- Second wheel in a servo's gear train; it carries 33 mN m at stall and turns at 1,280 rpm.
- Datum: its underside, z = 0, on its own axis.
- Driven by a 12-tooth bronze pinion, module 0.3, 20 degrees, shifted +0.5, at 6.45 mm. Backlash 0.04 mm.
- It is fixed to the next pinion, whose stub of 14 cropped teeth is 4.04 mm across and 0.9 mm long, entering from above up to a shoulder.
- A bearing housing ends at z = -0.35, and another wheel starts at z = 1.3.
- The output shaft, 5.4 mm across, passes 8.0 mm away, and two stops in the case come within 5.3 mm of the wheel's axis.
- Greased, inside a closed case. 50,000 a year.

The centre distance holds 43 teeth of module 0.3, so this wheel has 31. Shifted by -0.5 to match its pinion, it is 9.6 mm across and clears the output shaft by 8.0 - 4.8 - 2.7 = 0.5 mm.

The tooth force is 33 / 4.65 = 7.1 N. On a 0.9 mm face that bends the tooth roots with about 7.1 / (0.9 x 0.3 x 0.3) = 88 MPa, more than acetal stands. Brass takes it, and cuts cleanly: a blank is turned and reamed from bar, then hobbed on its bore so that teeth and bore run true.

The face matches the stub's 0.9 mm and leaves 0.4 mm to the wheel above. The bore is 4.0 mm, 0.04 under the stub, whose hobbed teeth bite into the brass and carry the torque without a key. A 0.15 mm chamfer at the top leads the stub in.

The model, in CadQuery:

```python
"""Brass wheel."""

import math
import cadquery as cq

MODULE = 0.3  # 0.3 is the finest hob
ANGLE = 20
WHEEL = 31
SHIFT = 0.5
BACKLASH = 0.04
FACE = 0.9
DEDENDUM = 1.25
ROOT_ROUND = 0.35
WHEEL_BORE = 4
STUB_LEAD_IN = 0.15


def sin(angle):
    return math.sin(math.radians(angle))


def cos(angle):
    return math.cos(math.radians(angle))


def tan(angle):
    return math.tan(math.radians(angle))


def involute_teeth(module, angle, count, shift, tip_d, backlash=0, dedendum=DEDENDUM):
    """The outline of a spur gear, with a tooth on +x."""
    pitch_r, tip_r = module * count / 2, tip_d / 2
    base_r, root_r = pitch_r * cos(angle), pitch_r - (dedendum - shift) * module
    thickness = module * (math.pi / 2 + 2 * shift * tan(angle)) - backlash

    def half_tooth(r):
        roll = math.acos(min(base_r / r, 1))
        return math.degrees(thickness / (2 * pitch_r) + tan(angle) - math.radians(angle) - math.tan(roll) + roll)

    def at(r, turn):
        return r * cos(turn), r * sin(turn)

    foot_r = root_r + ROOT_ROUND * module
    start_r = max(base_r, foot_r)
    middle_r = (start_r + tip_r) / 2
    pitch, foot, middle, land = 360 / count, half_tooth(start_r), half_tooth(middle_r), half_tooth(tip_r)

    outline = cq.Workplane("XY").moveTo(*at(foot_r, -foot))
    for k in range(count):
        turn = k * pitch
        if start_r > foot_r:
            outline = outline.lineTo(*at(start_r, turn - foot))
        outline = (
            outline.threePointArc(at(middle_r, turn - middle), at(tip_r, turn - land))
            .threePointArc(at(tip_r, turn), at(tip_r, turn + land))
            .threePointArc(at(middle_r, turn + middle), at(start_r, turn + foot))
        )
        if start_r > foot_r:
            outline = outline.lineTo(*at(foot_r, turn + foot))
        outline = outline.threePointArc(at(root_r, turn + pitch / 2), at(foot_r, turn + pitch - foot))
    return outline.close()


def make_brass_wheel():
    """On gear 2."""
    wheel_tip = MODULE * (WHEEL + 2 - 2 * SHIFT)
    # The pinion's stub enters from above, by the chamfer
    return (
        involute_teeth(MODULE, ANGLE, WHEEL, -SHIFT, wheel_tip, BACKLASH)
        .extrude(FACE)
        .faces(">Z")
        .workplane(origin=(0, 0, FACE))
        .cskHole(WHEEL_BORE, WHEEL_BORE + 2 * STUB_LEAD_IN, 90)
    )


result = make_brass_wheel()
```
